In a robot's wrist drive a short shaft takes up to 0.96 N m at 5,000 rpm from a belt pulley to a reducer's wave generator, and the belt pulls on it with 84 N. It runs in a holder 18.5 mm long with a 10 × 22 × 6 ball bearing flush at each end and, 8 to 11 mm from the inner end, a 14 × 20 × 3 lip seal between grease and belt. Measured from that inner end, the wave generator's 8 mm bore starts 1.5 mm outside and is 13.5 mm long, with a 2.5 mm cross pin 4.25 mm out; the pulley's 8 mm bore runs from 19.5 to 38.2 mm, with its pin at 35.2 mm. The yearly need is 200.

Hubs and bearings butt on steps, so nothing has to be set by measuring. From the middle outward the shaft has a 14 mm collar for the seal, 10 mm journals for the bearings and 7.98 mm ends for the hubs, 53.2 mm in all. The collar is 6.5 mm long, which is just what the two bearings leave between them.

Both ends of the collar fall to 12 mm over 1.8 mm. This eases the seal's lip over the edge and still leaves 2.9 mm of full diameter for it to run on.

Bending is small: the belt acts 6.4 mm outside the pulley's shoulder, and 84 × 6.4 on an 8 mm section makes 11 MPa. Wear decides the material, so I turn it from C45, harden the collar and grind it. The journals are ground too, to 10 k5: the belt's pull stands still while the shaft turns, and a loose inner ring would creep. The model draws them at 10 mm. The hubs are cross-pinned through 2.5 mm holes.

The model, in FreeCAD:

```python
"""The wrist drive's shaft, along z from its end in the wave generator; the holder's inner end lies at z = 15, and the pulley is at the top."""

import FreeCAD as App
import Part
from FreeCAD import Vector

BEARING_PLAY = 0.02

CUP_FACE = 38.5
WAVE_HUB, WAVE_CAM, WAVE_END = 6.5, 12, 20
WRIST_SHAFT, CROSS_PIN = 8, 2.5  # a pin shears at 17.5 N m; the motor gives 0.96
WAVE_PIN = (WAVE_HUB + WAVE_CAM) / 2

# The stock flanged pulleys; the hub's end is z = 0
face = 10.3  # of the pulley
rim = 1.2  # thickness of its flanges
hub_length = 6
middle = hub_length + rim + face / 2
pulley_length = middle + face / 2 + rim
hub_gap = 3  # motor's flange to its pulley

SHAFT_BEARING = (10, 22, 6)
WRIST_SEAL = (14, 20, 3)

J5_FACE = 22
J5_BACK = J5_FACE + CUP_FACE
J5_MOTOR_FACE = 66
CAP_SPIGOT = 5
J5_CAP_LENGTH = 18.5

# A hub butts on a shoulder that stands gap out of the holder, and is pinned at pin from it.
first_gap, first_length, first_pin = WAVE_HUB - CAP_SPIGOT, WAVE_END - WAVE_HUB, WAVE_PIN - WAVE_HUB

# The pulley's teeth lie next to the bearing, and its hub outward.
holder_end = J5_BACK - CAP_SPIGOT + J5_CAP_LENGTH
last_gap = J5_MOTOR_FACE + hub_gap + 2 * middle - pulley_length - holder_end
last_length, last_pin = pulley_length, pulley_length - hub_length / 2

# Its steps are the two hubs' seats, the bearings' journals and between them the collar, on which the seal runs.
before = first_length + first_gap
bore, _, width = SHAFT_BEARING
collar, end = before + width, before + J5_CAP_LENGTH
shoulder = end + last_gap
length = shoulder + last_length
lead = 0.3
ramp = 1.8  # eases the seal's lip over the collar's edges

seat_r, journal_r, collar_r = (WRIST_SHAFT - BEARING_PLAY) / 2, bore / 2, WRIST_SEAL[0] / 2
ramp_r = (bore + 2) / 2

# (radius, z)
section = [
    (0, 0),
    (seat_r - lead, 0),
    (seat_r, lead),
    (seat_r, first_length),
    (journal_r - lead, first_length),
    (journal_r, first_length + lead),
    (journal_r, collar),
    (ramp_r, collar),
    (collar_r, collar + ramp),
    (collar_r, end - width - ramp),
    (ramp_r, end - width),
    (journal_r, end - width),
    (journal_r, shoulder - lead),
    (journal_r - lead, shoulder),
    (seat_r, shoulder),
    (seat_r, length - lead),
    (seat_r - lead, length),
    (0, length),
]
outline = Part.makePolygon([Vector(0, r, z) for r, z in section + section[:1]])
piece = Part.Face(outline).revolve(Vector(0, 0, 0), Vector(0, 0, 1), 360)

# Along the holder.
pins = [-first_gap - first_pin, J5_CAP_LENGTH + last_gap + last_pin]
for z in pins:
    pin_hole = Part.makeCylinder(CROSS_PIN / 2, WRIST_SHAFT, Vector(-WRIST_SHAFT / 2, 0, before + z), Vector(1, 0, 0))
    piece = piece.cut(pin_hole)

result = piece
Part.show(result)
```
